- Drives a gripper's lead screw from its gear motor.
- Datum: the motor's front face, distances counted outward along the shaft.
- Shaft: Ø4, ending at 12 mm, with a flat from 4 mm to its end, 3.5 across it.
- Mating gear: stainless, 26 teeth, module 0.8, pressure angle 20°, teeth 3 mm wide from 7.6 to 10.6 mm. Centres are 20 mm apart.
- Motor screws: four heads on a 17 mm circle, each 4.5 mm across and standing up to 5.5 mm. The motor plate ends at 3 mm.
- A housing surrounds the gear at a radius of 11.6 mm and closes at 12.4 mm.
- Torque 0.07 N m at 400 rpm, both ways, in short runs.
- The gear must come off for service.
- 100 a year.

The centre distance leaves no choice of teeth: 2 × 20 / 0.8 - 26 = 24. The tips then measure 20.8 mm across and clear the housing by 1.2 mm.

The tooth force is 0.07 / 0.0096 = 7.3 N. On a 3 mm face that bends the teeth with only about 10 MPa, so I can choose brass for easy cutting and for running against stainless. It is turned, then hobbed, with a little backlash.

The motor's screw heads decide the rest. Their inner edges lie 6.25 mm from the shaft's axis, so a 10 mm hub fits between them. It is 3.8 mm long and faces the motor. With the gear starting at 3.8 mm, the teeth begin at 7.6 mm, level with their partner and 2.1 mm beyond the heads.

The bore is 4.01 mm. An M2 set screw through the middle of the hub bears on the shaft's flat and lets the gear come off.

The part in CadQuery (millimetres):

```python
"""Motor gear. z = 0 is the hub's end, 3.8 mm from the motor's face; z points outward along the shaft."""

from math import acos, cos, radians, sin, tan
import cadquery as cq

BREAK = 0.3  # chamfers on small holes
MODULE = 0.8
MOTOR_TEETH = 24
BACKLASH = 0.06
GEAR_HUB_D = 10
GEAR_HUB_L = 3.8
GEAR_W = 3
GEAR_BORE = 4.01
SET_SCREW_D = 2

teeth = MOTOR_TEETH

pitch_r = MODULE * teeth / 2
base_r, root_r, tip_r = pitch_r * cos(radians(20)), pitch_r - 1.25 * MODULE, pitch_r + MODULE


def polar(r, angle):
    return (r * cos(angle), r * sin(angle))


def flank(r, way, middle):
    """The point at radius r on one side of the tooth centred on the angle middle; radial below the base circle."""
    pressure = acos(min(base_r / r, 1))
    half = (radians(180 / teeth) - BACKLASH / pitch_r) / 2 + tan(radians(20)) - radians(20) - tan(pressure) + pressure
    return polar(r, middle + way * half)


step = radians(360 / teeth)
outline = cq.Workplane("XY", origin=(0, 0, GEAR_HUB_L)).moveTo(*flank(root_r, -1, 0))
for i in range(teeth):
    middle = i * step
    outline = (
        outline.lineTo(*flank(base_r, -1, middle))
        .threePointArc(flank(pitch_r, -1, middle), flank(tip_r, -1, middle))
        .threePointArc(polar(tip_r, middle), flank(tip_r, 1, middle))
        .threePointArc(flank(pitch_r, 1, middle), flank(base_r, 1, middle))
        .lineTo(*flank(root_r, 1, middle))
        .threePointArc(polar(root_r, middle + step / 2), flank(root_r, -1, middle + step))
    )

hub = cq.Workplane("XY").circle(GEAR_HUB_D / 2).extrude(GEAR_HUB_L)
set_screw = cq.Workplane("YZ", origin=(0, 0, GEAR_HUB_L / 2)).circle(SET_SCREW_D / 2).extrude(GEAR_HUB_D)

result = (
    outline.close()
    .extrude(GEAR_W)
    .union(hub)
    .faces("<Z")
    .workplane(origin=(0, 0, 0))
    .hole(GEAR_BORE)
    .faces("<Z")
    .edges(cq.selectors.RadiusNthSelector(0))
    .chamfer(BREAK)
    .cut(set_screw)
)
```
